A mixer's tray must circle without twisting. At each corner an undriven crank links the tray's leg to a fixed pedestal and carries its share of the weight. Heights are from the top of the pedestal's upper bearing.

- Pedestal: two 608 bearings, 8 mm bore, from 0 to -7 mm and from -56 to -63 mm. The base plate is at -67 mm.
- Leg: one 608 bearing from 4.6 to 11.6 mm, in a blind bore that ends at 15.5 mm.
- Inner rings are 12.5 mm outside; only these may be touched. They are bonded to the crank with bearing retainer, so that nothing rattles.
- Offset between the two axes: 1.8 mm, alike within 0.02 mm on all cranks of one tray.
- 25 N downwards, up to 100 N on one corner; 145 N sideways at up to 2,500 rpm.
- The tray must not lift off.
- 4,000 a year.

Matching throws matter more than strength. With 145 N at 11.6 mm between bearing centres, an 8 mm shank sees 145 x 11.6 / 50 mm³ = 34 MPa. So the crank is one piece of C45, with no pressed joint that could shift the throw. The shank is turned first, then the pin in offset jaws that set 1.8 mm every time.

Between them is a web 4.6 mm high. It has a round shoulder of 11.5 mm for each bearing, 2 mm high, which touches the inner ring and stays clear of the outer one. The downward load passes through these shoulders.

Each end has a circlip groove beyond its bearing, so the tray can't lift. The shank ends 1.1 mm above the base plate and the pin 1 mm below the end of its bore. A small centre hole supports the slender shank, 66 mm long, while it is turned. In a plain 90° cone a 60° lathe centre would touch only at its tip. So the hole is a 60° cone with a 3.35 mm mouth and a 1.6 mm pilot. A sharp centre reaches 2.9 mm into it, and the pilot ends at 3.6 mm, so the tip stays clear. The journals are 7.98 mm, so that the 8 mm rings slide on and the retainer fills the 0.02 mm of play.

The model, in FreeCAD:

```python
"""Idler crank."""

import FreeCAD as App
import Part
from FreeCAD import Vector

EDGE = 0.5
B608_WIDTH = 7
CLIP_D, CLIP_GROOVE, CLIP_SLOT, CLIP_EDGE = 8, 7.6, 0.9, 2
SLIDING = 0.02
RECESS = 4  # of the lower bearing in the pedestal, above the base plate
THROW = 1.8  # half the orbit
PEDESTAL_H = 67
WEB_D, WEB_H, WEB_FACE = 11.5, 4.6, 2  # the web has a round shoulder for each bearing
CENTRE_PILOT, CENTRE_MOUTH, CENTRE_DEPTH = 1.6, 3.35, 3.6  # the centre hole; the pilot clears the tip of the lathe centre


def turned(*outline):
    """A body of revolution about z from its (radius, height) corners."""
    points = [Vector(r, 0, z) for r, z in outline]
    profile = Part.Face(Part.makePolygon(points + points[:1]))
    return profile.revolve(Vector(0, 0, 0), Vector(0, 0, 1), 360)


def journal(length):
    """It runs up through bearings of this length, and ends beyond the groove of their circlip."""
    r, floor, flank = (CLIP_D - SLIDING) / 2, CLIP_GROOVE / 2, length + CLIP_SLOT
    end = flank + CLIP_EDGE
    return turned((0, 0), (r, 0), (r, length), (floor, length), (floor, flank), (r, flank), (r, end - EDGE), (r - EDGE, end), (0, end))


lower = journal(PEDESTAL_H - RECESS).rotated(Vector(0, 0, 0), Vector(1, 0, 0), 180)
bottom = -(PEDESTAL_H - RECESS + CLIP_SLOT + CLIP_EDGE)
cone = (CENTRE_MOUTH - CENTRE_PILOT) / 2 * 3**0.5  # depth of a 60 degree cone
centre = turned((0, 0), (CENTRE_MOUTH / 2, 0), (CENTRE_PILOT / 2, cone), (CENTRE_PILOT / 2, CENTRE_DEPTH), (0, CENTRE_DEPTH))
lower = lower.cut(centre.translated(Vector(0, 0, bottom)))

# each outline bounds the web up to the other shoulder, and is wide open beside it
r = WEB_D / 2
web = turned((0, 0), (r, 0), (r, WEB_H - WEB_FACE), (WEB_D, WEB_H - WEB_FACE), (WEB_D, WEB_H), (0, WEB_H))
web = web.common(
    turned((0, 0), (WEB_D, 0), (WEB_D, WEB_FACE), (r, WEB_FACE), (r, WEB_H), (0, WEB_H)).translated(Vector(THROW, 0, 0))
)

upper = journal(B608_WIDTH).translated(Vector(THROW, 0, WEB_H))

result = web.fuse(lower).fuse(upper)
Part.show(result)
```
